Design a vacuum tip for picking chips 2 to 5 mm square, up to 0.2 g, in a pick-and-place head.

Take the chip's top as zero. The quick-change holder's end face is 18 mm above it. The holder clips a 5 mm round shank up to 7 mm deep, and air comes down a 2 mm bore in its middle. Vacuum is 80 kPa below atmosphere, and the head accelerates at 10 m/s². The chips lie in close-fitting pockets of carrier tape, with their tops at least 0.5 mm below the tape's face.

When not in use the tip is parked in a 5.5 mm hole through a 6 mm plate, hanging from the plate's top, and an operator swaps it by hand. It must not rust or shed particles. We need 200 a year.

The smallest chip decides the mouth: it must seal on a 2 mm square. A 1 mm bore leaves 0.5 mm of chip all round and holds 0.785 mm² x 0.08 N/mm² = 0.063 N. A 0.2 g chip weighs 0.002 N, and lifting it at 10 m/s² takes 0.004 N. The point is 1.8 mm across for 6 mm, then widens to 5 mm over the next 4 mm, so only its end is slender. The pocket sets that width: a 2.4 mm point round a 1.5 mm bore would hold more, but it is 0.4 mm wider than the smallest chip, so it can land on the rim of that chip's pocket and not reach the chip. At 1.8 mm the point is 0.1 mm inside the chip's edge on each side when centred, and its wall is 0.4 mm.

The narrow bore runs 10 mm deep. From there a 2 mm bore continues to the top, which keeps the small drill short and matches the holder's air passage. The step between the two falls 0.3 mm towards the narrow bore, as the 118° point of a drill from the top leaves it. A step that rises towards the narrow bore is one that this drill can't leave.

A 12 mm disc, 2 mm thick, has its top at 18 mm. It seats against the holder, and it hangs the tip in the parking hole, which it cannot pass. Above it stands the 5 mm shank, 7 mm long, with a small chamfer to enter the clip.

Everything is round on one axis, so it is turned from 303 stainless bar, which cuts freely and needs no coating that could flake.

The model, in FreeCAD:

```python
"""Fine nozzle."""

import FreeCAD as App
import Part
from FreeCAD import Vector

HOLDER = (11, 25)
HOLDER_Z = -27
NOZZLE_TIP = -70
AIR_BORE = 2
NOZZLE_SHANK, NOZZLE_DISC, NOZZLE_STOP = (5, 7), (12, 2), HOLDER_Z - HOLDER[1] - NOZZLE_TIP
FINE_POINT = (1.8, 6)  # it enters the pocket of a 2 mm chip
FINE_BORE = (1, 10)


def turned(*profile):
    """A revolve about z of (diameter, z) corners."""
    corners = [Vector(d / 2, 0, z) for d, z in profile]
    section = Part.Face(Part.makePolygon(corners + corners[:1]))
    return section.revolve(Vector(0, 0, 0), Vector(0, 0, 1), 360)


def nozzle(point, mouth):
    """From its tip. point: its outside, up to the shank's size; mouth: the diameter and depth of its opening."""
    (shank, grip), (flange, rim), (bore, deep), stop = NOZZLE_SHANK, NOZZLE_DISC, mouth, NOZZLE_STOP
    return turned((bore, 0), *point, (shank, stop - rim), (flange, stop - rim), (flange, stop), (shank, stop), (shank, stop + grip - 0.5),
                  (shank - 1, stop + grip), (AIR_BORE, stop + grip), (AIR_BORE, deep + 0.3 * abs(bore - AIR_BORE)), (bore, deep))  # the step is left by a 118 degree drill point


point, reach = FINE_POINT

result = nozzle([(point, 0), (point, reach), (NOZZLE_SHANK[0], reach + 4)], FINE_BORE)
Part.show(result)
```
